A cabin door is held shut by an upright magnetic catch, and each of the door's level bars needs something for it to hold. Datum: the door's rear edge. One bar ends 40 mm short of it, against an upright that is flush with the bar.

The bar is slotted aluminium profile, 40 mm high, with an M6 slot along its middle. The catch is 24 mm wide and its face stands 9.5 mm off the bar. The door's post can slide. Wherever the catch's middle lies from 22 to 172 mm ahead of the datum, it must find a flat face, pull with 20 N, and stop the door through its buffer; other places are not your part's job. Nothing may stand past the door's edge, where hands go. Indoors, often touched; four a year.

The magnet decides the material: the bar is aluminium, so the strike is steel, S355, zinc-plated against damp hands. It is laser-cut from 9.53 mm plate, which just fills the gap to the catch, so no packing is needed. Hands touch it, so its cut edges are broken by 0.3 mm on both faces before plating; the model draws them square.

With half its width added, the catch covers 10 to 184 mm from the door's edge. The strike runs from 4 to 194 mm, so it is 190 mm long, and its end stays inside that edge.

At 22 mm high it lies within the bar's 40 mm face and still leaves metal round a countersunk M6 head, which is 13.4 mm across. Two such screws, 30 and 95 mm from the front end, go into slot nuts. Their 6.6 mm holes lie at mid-height, and are countersunk at 90° to 13.4 mm on the catch's side. Their heads are flush, so the catch's face never rides on one. The ends have a 10 mm radius, because sleeves and fingers pass them when the door is open. On a strike that ended with the catch, at 184 mm, that would cost the catch about 8% of its face at the foremost place. Of the 20 N that it pulls on a full face, about 18.4 N would be left there, which is 1.6 N short. So the strike reaches 10 mm further forward, to 194 mm from the door's edge, and the catch clears the front corners.

The model, in build123d:

```python
"""Short strike. x runs rearward from its front end, which lies 194 mm ahead of the door's rear edge; y = 0 is the bar's middle; z runs from the bar to the catch."""

from collections import defaultdict, namedtuple
from build123d import *

UNDER = (Align.CENTER, Align.CENTER, Align.MAX)
SHEET, THIN, PLATE, SLAB = 3.04, 6.35, 9.53, 19.05
CORNER = 4
SMALL_GRID = 30
PITCH = {4: 0.7, 5: 0.8, 6: 1, 8: 1.25, 10: 1.5, 12: 1.75, 16: 2}
TAP_DRILL = {4: 3.3, 5: 4.2, 6: 5, 8: 6.8, 10: 8.5, 12: 10.2, 16: 14}
THREADS = {"tap": {d: (PITCH[d], TAP_DRILL[d]) for d in PITCH}, "fine": {8: (1, 7), 12: (1.5, 10.5), 22: (1, 21)}}  # pitch and tap drill
BRACE_HEAD = (96, 76, 38)
WEAR_PAD_T = 5
HEAD_T = 38
Post = namedtuple("Post", "x slide lift sensor plate")
POSTS = {"A": Post(375, (-150, 150), (-200, 50), -1, "Front top plate"), "B": Post(1525, None, (-240, 10), -1, "Middle top plate"),
         "C": Post(2695, (-50, 250), (-200, 50), 1, "Rear top plate")}
TOP_PLATES = {"Front top plate": (-72, 82), "Middle top plate": (-104, 45), "Rear top plate": (-45, 72)}
DOOR_X = (460, 1412)
CATCH = (225, 24, 14)
CATCH_X = 1390
STRIKE_H = 22
STRIKE_SCREWS = (30, 95)  # from the front end
SCREW_D, SCREW_CLEARANCE, FLUSH_HEAD = 6, 6.6, 2.24  # the countersink is FLUSH_HEAD screw diameters across
STRIKE_X = tuple(CATCH_X - travel + k * CATCH[1] / 2 for travel, k in zip(POSTS["A"].slide[::-1], (-1, 1)))
PANELS = ("Front panel", "Floor panel", "Console panel", "Floor panel", "Floor panel")
THICK = {
    **dict.fromkeys(["Corner sole", "Bed strap", "Chain bracket", "Side plate", "Side lug", "Post bed", *TOP_PLATES, "Door top plate", "Catch top plate",
                     "Hinge cheek", "Strike", "Short strike", "Saddle", "Doubler", "Guide cheek", *PANELS, "Floor strip", "Rear floor", "Left step", "Right step",
                     "Trolley cheek", "Drive cheek", "Head cheek", "Console foot", "Console cheek", "Steering arm", "Tilt link", "Pedal carriage", "Toe back", "Toe plate"], PLATE),
    **dict.fromkeys(["Corner cap", "Post foot", "Fixed foot", "Hinge packer", "Catch arm", "Rod wedge", "Rear wedge", "Carriage", "Head arm", "Left head arm",
                     "Jack bed", "Jack plate", "Shaft foot", "Lift arm", "Lift link", "Carrier beam", "Cable arm", "Cable hanger", "Actuator stand",
                     "Lift lug", "Riser lug", "Lift packer", "Platform end", "Steering table", "Sensor wall", "Sensor lug", "Pedal slide", "Toe gusset"], SLAB),
    **dict.fromkeys(["Side cheek", "Display plate", "Pendant plate", "Guard plate"], THIN),
    "Column cover": SHEET, "Wear pad": WEAR_PAD_T, "Hinge shoe": 12, "Roof head": HEAD_T, "Front head": HEAD_T, "Rear head": HEAD_T, "Truss node": SMALL_GRID, "Brace head": BRACE_HEAD[2],
}
# One hole of a series: "clear" or "flush" (countersink), its mouth and the way out of it
ScrewHole = namedtuple("ScrewHole", "kind d depth drilled at out")
HOLES = defaultdict(list)
DRILL_POINT = 0.3


def screw_holes(piece):
    """Cuts the piece's hole series into the part that is being built."""
    series = defaultdict(list)
    for hole in HOLES[piece]:
        series[(*hole[:4], hole.out)].append(Plane(hole.at, z_dir=hole.out))
    for (kind, d, depth, drilled, _), mouths in series.items():
        with Locations(mouths):
            if kind == "flush":
                Cone(d / 2 - depth, d / 2, depth, align=UNDER, mode=Mode.SUBTRACT)
            else:
                Cylinder(d / 2, depth, align=UNDER, mode=Mode.SUBTRACT)
            if drilled:
                drill = THREADS[kind][d][1] if kind in THREADS else d
                Cylinder(drill / 2, drilled, align=UNDER, mode=Mode.SUBTRACT)
                with Locations((0, 0, -drilled)):
                    Cone(0, drill / 2, DRILL_POINT * drill, align=UNDER, mode=Mode.SUBTRACT)


def outline(points, radius=CORNER):
    """A polygon with rounded corners."""
    turn = sum(a[0] * b[1] - a[1] * b[0] for a, b in zip(points, points[1:] + points[:1]))
    with BuildSketch() as sketch:
        Polygon(*(points if turn > 0 else points[::-1]), align=None)
        if radius:
            fillet(sketch.vertices(), radius)
    return sketch.sketch


def span(u0, u1, v0, v1):
    return [(u0, v0), (u1, v0), (u1, v1), (u0, v1)]


piece = "Short strike"
radius = 10
front = STRIKE_X[0] - radius  # at its foremost place the catch clears the round corners
points = span(0, DOOR_X[1] - CORNER - front, -STRIKE_H / 2, STRIKE_H / 2)
bores = ()
for u in STRIKE_SCREWS:
    mouth, sink = (u, 0, THICK[piece]), FLUSH_HEAD * SCREW_D
    HOLES[piece].append(ScrewHole("clear", SCREW_CLEARANCE, THICK[piece], 0, mouth, (0, 0, 1)))
    HOLES[piece].append(ScrewHole("flush", sink, (sink - SCREW_CLEARANCE) / 2, 0, mouth, (0, 0, 1)))

with BuildPart() as part:
    with BuildSketch():
        add(outline(points, radius))
        for x, y, d in bores:
            with Locations((x, y)):
                Circle(d / 2, mode=Mode.SUBTRACT)
    extrude(amount=THICK[piece])
    screw_holes(piece)

result = part.part
```
